Please design the small gear of a servo's first compound gear. It runs on a fixed, hardened pin of 2.485 mm, between a bronze flange 0.2 mm above the gear deck and a 0.1 mm shim under the next gear, whose face is at 2.89 mm. At its lower end it carries an aluminium wheel 1.0 mm thick and takes about 0.1 N m from it; the hole in that wheel can be cut to suit you. It drives a steel wheel of 44 teeth, module 0.3, 20 degrees, profile shift -0.5, at 8.55 mm between centres, with its face from 1.43 to 2.63 mm. The ratio is 44:13. Tooth load is about 49 N at stall, speed up to 5,700 rpm, in grease. It turns 40 times for one turn of the output, so its own play matters little there. We can't grind bores under 3 mm. Yearly need: 3,000.

Thirteen teeth with a shift of +0.5 follow from the wheel and the centre distance. What is left to settle is how to hold the aluminium wheel and how to get a good bore.

The teeth run over the whole 2.5 mm. On the lowest 1.0 mm their tips are turned down from 4.74 to 4.42 mm, and this toothed stub is pressed into a matching hole. The step that remains is the wheel's shoulder, and the torque goes through teeth.

The bore is reamed to 2.53 mm, 0.045 over the pin. Hardening may close it slightly, and as this gear turns 40 times per output turn, the extra play is cheaper than honing. It leaves 0.46 mm under the tooth roots.

With 49 N on module 0.3 teeth I want hard flanks, so it is 16MnCr5: turned, reamed, hobbed, case-hardened and ground.

CAD program (CadQuery, mm):

```python
"""First pinion. z = 0 is its lower end, 0.23 mm above the gear deck."""

import math
import cadquery as cq

EDGE = 0.2  # chamfer at the bore's upper mouth
LEAD_IN = 0.3  # chamfer at the stub's lower end
MODULE, TEETH, SHIFT, TOPPED = 0.3, 13, 0.5, 0.1
PRESSURE_ANGLE, BACKLASH = 20, 0.015
PRESS = 0.02
RUN = 0.03
STUB = 4.4  # largest diameter of the hole
FIRST_L = 2.5
FIRST_FACE = 1
PIN_BORE = 2.5
FIRST_BORE = PIN_BORE + RUN  # reamed over size and not honed, as its play hardly counts at the output

TIP_D = MODULE * (TEETH + 2 + 2 * SHIFT - 2 * TOPPED)
ROOT_D = MODULE * (TEETH - 2.5 + 2 * SHIFT)


def polar(r, degrees):
    return cq.Vector(r * math.cos(math.radians(degrees)), r * math.sin(math.radians(degrees)), 0)


def half_tooth(r):
    """Half the angle that an involute tooth fills at radius r, in degrees."""
    alpha, pitch_r = math.radians(PRESSURE_ANGLE), MODULE * TEETH / 2
    thickness = MODULE * (math.pi / 2 + 2 * SHIFT * math.tan(alpha)) - BACKLASH
    roll = math.acos(min(pitch_r * math.cos(alpha) / r, 1))
    return math.degrees(thickness / (2 * pitch_r) + math.tan(alpha) - alpha - math.tan(roll) + roll)


def toothed():
    """A gear's outline with a tooth on +x."""
    pitch = 360 / TEETH
    inner, outer = ROOT_D / 2, TIP_D / 2
    start = inner + 0.4 * MODULE
    flank = [(r, half_tooth(r)) for r in (start + (outer - start) * k / 4 for k in range(5))]
    foot = pitch / 2 - 0.06 * pitch
    edges = [
        cq.Edge.makeThreePointArc(*(polar(outer, k * flank[-1][1]) for k in (-1, 0, 1))),
        cq.Edge.makeThreePointArc(*(polar(inner, a) for a in (foot, pitch / 2, pitch - foot))),
    ]
    for side in (-1, 1):
        edges.append(cq.Edge.makeSpline([polar(r, side * a) for r, a in flank]))
        edges.append(
            cq.Edge.makeTangentArc(
                polar(inner, side * foot), polar(1, side * (foot - 90)), polar(start, side * flank[0][1])
            )
        )
    return cq.Wire.assembleEdges(
        [
            edge.rotate(cq.Vector(0, 0, 0), cq.Vector(0, 0, 1), k * pitch)
            for k in range(TEETH)
            for edge in edges
        ]
    )


stub_r, outside = (STUB + PRESS) / 2, TIP_D

around_stub = (
    cq.Workplane("XZ")
    .polyline(
        [
            (stub_r - LEAD_IN, 0),
            (outside, 0),
            (outside, FIRST_FACE),
            (stub_r, FIRST_FACE),
            (stub_r, LEAD_IN),
        ]
    )
    .close()
    .revolve(360, (0, 0, 0), (0, 1, 0))
)

result = (
    cq.Workplane("XY")
    .add(toothed())
    .toPending()
    .extrude(FIRST_L)
    .cut(around_stub)
    .faces(">Z")
    .workplane(origin=(0, 0, 0))
    .cskHole(FIRST_BORE, FIRST_BORE + 2 * EDGE, 90)
)
```
